A flat gas fitting has to seal on the outside of a round process chamber, and this part makes that possible at each of its two ports, 300 a year in all. The chamber's wall is 316L, 1.5 mm thick and 160 mm in outside radius, with a 44 mm opening countersunk at 90° to 46 mm on the outside, which the part has to close for good without a leak; the fitting brings a 12 mm port and a 20 x 2 mm O-ring but no groove, and is drawn down by studs whose feet stand 1 mm above the wall. Hot nitrogen at 20 mbar and deionised water touch the inner side, where a rotor turns and nothing may stand inside the bore's 158.5 mm radius.

Over a 24 mm circle the wall falls away by 0.45 mm, too much for a 2 mm O-ring, so the seat has to bring its own flat land. It is turned from 316L bar, like the wall it is welded to.

The body is 43.9 mm across, 0.1 mm less than the opening. A 90° shoulder out to 46 mm sets the height. It lies in the countersink toward the chamber's two ends; at the sides the round wall falls away below it. The land is 30 mm across and stands 2 mm above the wall, so the fitting clears the studs' feet by 1 mm. Its groove is 24 mm outside, 2.7 wide and 1.5 deep: the ring is squeezed by 25% and fills 78%. Under the groove 1.9 mm of metal remains.

The inner side has a 36 mm flat with a 25° slope round it, and is milled to the bore's radius wherever it would stand in. Land and groove are finished after welding, since the weld's heat would warp them.

The part in CadQuery (millimetres):

```python
"""Port seat."""

import math
import cadquery as cq

SHEET = 1.5  # spinning thins the wall, which is drawn even
BORE_R = 158.5
WALL_R = BORE_R + SHEET
PORT_D = 12
SEAT_D, SEAT_PLAY = 44, 0.1
SEAT_CSK, SEAT_RIM = 46, 0.5  # the seat's 90 degree shoulder lies in the wall's countersink
SEAT_FLAT_D, SEAT_FLAT_H, SEAT_RAMP = 36, -1.4, 25  # the flat on the wet side, and the slope round it
LAND_D, LAND_H = 30, 2  # a flat fitting bears here, 1 above the studs' feet
GROOVE_D, GROOVE_W, GROOVE_DEPTH = 24, 2.7, 1.5  # squeezes the fitting's O-ring 20 x 2 by 25%, 78% full

r, rim = (SEAT_D - SEAT_PLAY) / 2, SEAT_CSK / 2
ramp_end = SEAT_FLAT_H - (r - SEAT_FLAT_D / 2) * math.tan(math.radians(SEAT_RAMP))
bore = (
    cq.Workplane("XZ", origin=(0, 0, -WALL_R))
    .circle(BORE_R)
    .extrude(SEAT_CSK / 2, both=True)
)
seat = (
    cq.Workplane("XZ")
    .polyline([
        (0, SEAT_FLAT_H), (SEAT_FLAT_D / 2, SEAT_FLAT_H), (r, ramp_end), (r, r - rim), (rim, 0), (rim, SEAT_RIM),
        (LAND_D / 2, SEAT_RIM), (LAND_D / 2, LAND_H), (0, LAND_H),
    ])
    .close()
    .revolve(360, (0, 0, 0), (0, 1, 0))
    .cut(bore)
    .faces(">Z").workplane(origin=(0, 0, 0))
    .hole(PORT_D)
    .faces(">Z").workplane(origin=(0, 0, 0))
    .circle(GROOVE_D / 2)
    .circle(GROOVE_D / 2 - GROOVE_W)
    .cutBlind(-GROOVE_DEPTH)
)

result = seat
```
